Six pivots on each hand truck need the same bearing piece, 9,000 a year: two for a prop with 4.76 mm thick plates and four for gas struts with eyes 4.8 mm thick, all with 9 mm holes. An M6 screw, under a head or washer 12 mm across, tightens each piece against a fixed face that lies 2 mm behind the moving part, which must still swing freely. The prop's pivots are the worst loaded, with up to 800 N on one of them and a swing of 68 degrees, in rain and road grit and without regular greasing.

Free movement under a tight screw calls for a spacer that is longer than the part it carries. This flanged sleeve is 7.3 mm long: a 1.5 mm flange and a 5.8 mm journal, which leaves about 1 mm of side play for either the plate or the eye. The screw clamps only the sleeve.

The 14 mm flange keeps the moving part off the fixed face and spreads the clamp load there. At the other end the 12 mm head or washer overlaps the 9 mm hole and retains the part.

The journal is 8.9 mm across, 0.1 mm under its hole, with a 6.2 mm bore for the screw. The prop's load gives 800 ÷ (8.9 × 4.76) = 19 MPa, low enough for slow, dry swinging. Type 303 stainless steel resists the wet and machines cleanly, so each sleeve is turned complete from bar. A 0.3 mm chamfer helps the moving part on.

The part in build123d (millimetres):

```python
"""Pivot sleeve. Clamped by its screw, so that prop or strut turns freely on it"""

from build123d import *

SLEEVE_D = 8.9
SLEEVE_BORE = 6.2
SLEEVE_L = 7.3
SLEEVE_FLANGE = 14
SLEEVE_FLANGE_T = 1.5


def rounded(corners):
    """Face through corners (x, y) or (x, y, radius)."""
    face = Face(Wire.make_polygon([c[:2] for c in corners]))
    for c in corners:
        if len(c) > 2:
            face = face.fillet_2d(c[2], [face.vertices().sort_by_distance(c[:2])[0]])
    return face if face.normal_at().Z > 0 else -face


def turned(profile):
    """Solid about z from (diameter, z) or (diameter, z, radius) corners."""
    return Solid.revolve(Plane.XZ * rounded([(c[0] / 2, *c[1:]) for c in profile]), 360, Axis.Z)


SLEEVE_PROFILE = [(SLEEVE_BORE, 0), (SLEEVE_FLANGE, 0), (SLEEVE_FLANGE, SLEEVE_FLANGE_T), (SLEEVE_D, SLEEVE_FLANGE_T), (SLEEVE_D, SLEEVE_L - 0.3), (SLEEVE_D - 0.6, SLEEVE_L), (SLEEVE_BORE, SLEEVE_L)]
profile = SLEEVE_PROFILE
cuts = ()

with BuildPart() as piece:
    add(turned(profile))
    for cut in cuts:
        add(cut, mode=Mode.SUBTRACT)

result = piece.part
```
